In a palletizing robot, a push rod pulls on the tail of a box-shaped forearm with up to 19 kN, about 10 kN of it on each side wall. This part carries one end of the 25 mm pin in the near wall, which is 4 mm steel with its outer face 38 mm from the middle plane. The rod's roller bearing sits in the middle, 30 mm wide and 47 across; its inner ring is 32 across and must be clamped, while the outer ring swings. A 32 x 4 mm washer on the pin's end does the clamping from outside and should not stand proud of the wall. 200 are made a year.

Clamping force has to run from washer to inner ring without touching the swinging outer ring. The boss therefore fills the 23 mm from the bearing to the wall's outer face, and its last 2 mm are turned down to a 32 mm land. Behind the land it is 46 across and stays 2 mm clear of the outer ring.

The washer lies in a recess 33 wide and 4 deep, flush with the wall. That leaves 19 mm of 25 mm bore under the pin: 10 kN over 25 x 19 mm is 21 MPa, so plain S235 is enough, and it welds well to the wall.

It is turned from bar. The bore is cut only after welding, in line with its partner in the other wall, as two bosses bored beforehand would not line up for the pin.

The model, in OpenSCAD:

```openscad
// Near tail boss. z = 0 is the land's face on the bearing, 15 mm from the forearm's middle plane; z runs outward, to the wall's outer face at 23.

$fn = 96;
eps = 0.01;

LEAD = 0.5;
PUSH_BEARING = [25, 47, 30];
WASHER_D = 32;
WASHER_T = 4;
FORE_W = 76;
FORE_OUT = FORE_W / 2;
BOSS_D = 46;
BOSS_PLAY = 2;

BOSS_Y = PUSH_BEARING[2] / 2;
t = FORE_OUT - BOSS_Y;

// Hole from the face at height z, downward.
module drill(z, d, depth) {
    translate([0, 0, z - depth])
        cylinder(d = d, h = depth + eps);
}

// Its land bears on the bearing's inner ring only.
module near_tail_blank() {
    land_r = WASHER_D / 2;
    boss_r = BOSS_D / 2;
    rotate_extrude()
        polygon([
            [0, 0],
            [land_r - LEAD, 0],
            [land_r, LEAD],
            [land_r, BOSS_PLAY],
            [boss_r - LEAD, BOSS_PLAY],
            [boss_r, BOSS_PLAY + LEAD],
            [boss_r, t - LEAD],
            [boss_r - LEAD, t],
            [0, t]
        ]);
}

difference() {
    near_tail_blank();
    drill(t, PUSH_BEARING[0], t + eps);
    drill(t, WASHER_D + 1, WASHER_T);
}
```
